Inside a bottle gripper, one nut holds the cup to its stem, carries the upper end of a rubber sleeve and lets air in behind that sleeve. Take the stem's shoulder as the datum and measure down. The cup's top is 4.5 mm thick and must be clamped airtight against the shoulder. The stem's M14 × 1.5 thread ends at 20 mm and has an 8 mm air bore. The sleeve's collar, 3 mm thick with a 23 mm hole, has to hang with its underside at 31 mm, and air at 2 bar must come out above it. The sleeve's bore is 32 mm there, and the nut is tightened from below through it. The bottle's crown can touch the nut's underside. 60,000 a year; wet surroundings.

Tightening from below through a 32 mm sleeve rules out a hexagon with a socket round it. The head is therefore round, 31 mm across, with two 3 mm holes in its face for a pin spanner.

The shank is 24 mm, so it stretches the sleeve's 23 mm hole and seals there. It reaches from the cup's inner face at 4.5 mm down to 31 mm, where the head begins and holds the collar. The head is 6 mm thick and closed below, so air can't escape past the bottle.

The M14 × 1.5 thread is 18 mm deep and takes 15 mm of the stem. A 5 mm cross hole at 23 mm starts just below the stem's end and lets air out on both sides, 2.5 mm above the collar.

It is turned and tapped from 6061-T6 bar; the cross hole and spanner holes are drilled in a jig. Anodising protects it from water.

The part in CadQuery (millimetres):

```python
"""Cup nut."""

import cadquery as cq

CUP_TOP = 4.5
MEMBRANE_TOP, MEMBRANE_RIM = -28, 3
THREAD_D, THREAD_PITCH = 14, 1.5
D = 24
HEAD_D, HEAD_HEIGHT = 31, 6
PORT = -23
EDGE = 0.8

NUT_SEAT = MEMBRANE_TOP - MEMBRANE_RIM  # the membrane hangs on the nut's head
NUT_END = NUT_SEAT - HEAD_HEIGHT

# The half section (r, z)
profile = [
    (0, -CUP_TOP),
    (D / 2 - 0.8, -CUP_TOP),
    (D / 2, -CUP_TOP - 1.5),
    (D / 2, NUT_SEAT),
    (HEAD_D / 2 - EDGE, NUT_SEAT),
    (HEAD_D / 2, NUT_SEAT - EDGE),
    (HEAD_D / 2, NUT_END + EDGE),
    (HEAD_D / 2 - EDGE, NUT_END),
    (0, NUT_END),
]
piece = cq.Workplane("XZ").polyline(profile).close().revolve(360, (0, 0), (0, 1))

# thread, with its tap drill going deeper
r = (THREAD_D - THREAD_PITCH) / 2
thread = (
    cq.Workplane("XZ", origin=(0, 0, -CUP_TOP))
    .polyline([(0, 0.5), (THREAD_D / 2, 0.5), (THREAD_D / 2, -18), (r, -18), (r, -21), (0, -21 - 0.6 * r)])
    .close()
    .revolve(360, (0, 0), (0, 1))
)

# air way
air_way = cq.Workplane("YZ", origin=(0, 0, PORT)).circle(5 / 2).extrude(D / 2 + 1, both=True)

# holes for a pin spanner
r = 3 / 2
pin_hole = (
    cq.Workplane("XZ", origin=(0, 0, NUT_END))
    .polyline([(0, -0.5), (r, -0.5), (r, 4), (0, 4 + 0.6 * r)])
    .close()
    .revolve(360, (0, 0), (0, 1))
)

result = (
    piece.cut(thread)
    .cut(air_way)
    .cut(pin_hole.translate((0, 19 / 2, 0)))
    .cut(pin_hole.translate((0, -19 / 2, 0)))
)
```
